- Carries three sprags inside a toothed ring and swings them with a sleeve.
- Datum: the sleeve's shoulder, x outward. Beyond it the sleeve is 12.8 mm with two flats 10.6 mm apart. A clip closes the space at x 12.55.
- Sprags: 7.7 mm thick, x 0.1 to 7.8, eyes 3.25 mm, pivots at radius 13.4, 120 degrees apart. When folded, each rests on the collar at radius 8.5.
- Ring: floor at x -0.2, mouth at x 7.8, skirt of 22.55 mm inner radius beyond. In the skirt are three lugs, 16 degrees long, reaching in to radius 22.0 from x 10.6. They must pass the collar on assembly and then hold it.
- 0.1 N m at most, 15 degrees each way, 600 cycles a minute.
- Sandy water; 40,000 a year.

The collar has to turn with the sleeve, hold the sprags and shut them in. A disc with a hub and three pins does this in one acetal moulding, with no loose pins to fit.

The bore copies the sleeve's flats, with 0.3 mm of play at the shoulder; draft narrows this to 0.1 mm at the clip. The hub is 12.4 mm long and fills the space between shoulder and clip. Its 17 mm diameter is the rest for the folded sprags.

The pins are 3 mm thick and 8 mm long with tapered tips, so sprags drop on easily; the tips stay 0.3 mm off the ring's floor. At 0.1 N m the three share 0.1 / 0.0134 = 7.5 N. The disc, 44.6 mm across and 2.5 mm thick, covers the sprags with 0.3 mm to spare. Three notches in its edge, 8 mm wide and 1 mm deep, let the ring's lugs through.

CAD program (CadQuery, mm):

```python
"""Clutch collar. Z runs outward along the sleeve, as the brief's x does; the sleeve's shoulder (x 0) is at Z 66.7."""

from math import radians, tan
import cadquery as cq

WALL, DRAFT = 2.5, 0.5
SLEEVE_D = 13
SLEEVE_FLATS = 10.6
COLLAR_R = 22.3
BAYONET = (40, 16)
DRUM_X = 64
DRUM_DEPTH = 8
SPRAG_COUNT = 3
SPRAG_PIN_D = 3
SPRAG_PIN_R = 13.4
SPRAG_TRAIL = 42
END_PLAY = 0.3
DRUM_FLOOR = DRUM_X + WALL
DRUM_END = DRUM_FLOOR + DRUM_DEPTH
COLLAR_X = DRUM_END + END_PLAY
SKIRT_X = COLLAR_X + WALL + 1.6
CLIP_X = SKIRT_X + END_PLAY


def slope(height, angle=DRAFT):
    return height * tan(radians(angle))


def cone(d, z0, z1, draft=DRAFT):
    """A drafted post of diameter d at z0 that narrows toward z1."""
    height = abs(z1 - z0)
    return cq.Workplane(
        obj=cq.Solid.makeCone(
            d / 2, d / 2 - slope(height, draft), height, cq.Vector(0, 0, z0), cq.Vector(0, 0, z1 - z0)
        )
    )


def bore(d, z0, z1):
    return cq.Workplane("XY", origin=(0, 0, z0)).circle(d / 2).extrude(z1 - z0)


def two_flats(d, flats, z0, z1):
    key = cq.Workplane("XY", origin=(0, 0, z0)).rect(2 * d, flats).extrude(z1 - z0, taper=DRAFT)
    return cone(d, z0, z1).intersect(key)


COLLAR_HUB_D = SLEEVE_D + 4

start, end = DRUM_FLOOR + 0.2, CLIP_X - 0.1

notches = (
    cq.Workplane("XY", origin=(0, 0, COLLAR_X))
    .polarArray(COLLAR_R, BAYONET[0] + BAYONET[1] / 2, 360, SPRAG_COUNT)
    .rect(2, 8)
    .extrude(WALL)
)
collar = (
    cone(2 * COLLAR_R, COLLAR_X, COLLAR_X + WALL)
    .cut(notches)
    .union(cone(COLLAR_HUB_D, COLLAR_X, start))
    .union(cone(COLLAR_HUB_D, COLLAR_X, end))
)

pin = (
    bore(SPRAG_PIN_D, DRUM_FLOOR + 1.3, COLLAR_X)
    .union(cone(SPRAG_PIN_D, DRUM_FLOOR + 1.3, DRUM_FLOOR + 0.3, 25))
    .translate((SPRAG_PIN_R, 0, 0))
)
for i in range(SPRAG_COUNT):
    collar = collar.union(pin.rotate((0, 0, 0), (0, 0, 1), i * 360 / SPRAG_COUNT - SPRAG_TRAIL))

collar = collar.cut(two_flats(SLEEVE_D + 0.1, SLEEVE_FLATS + 0.3, start, end))

result = collar
```
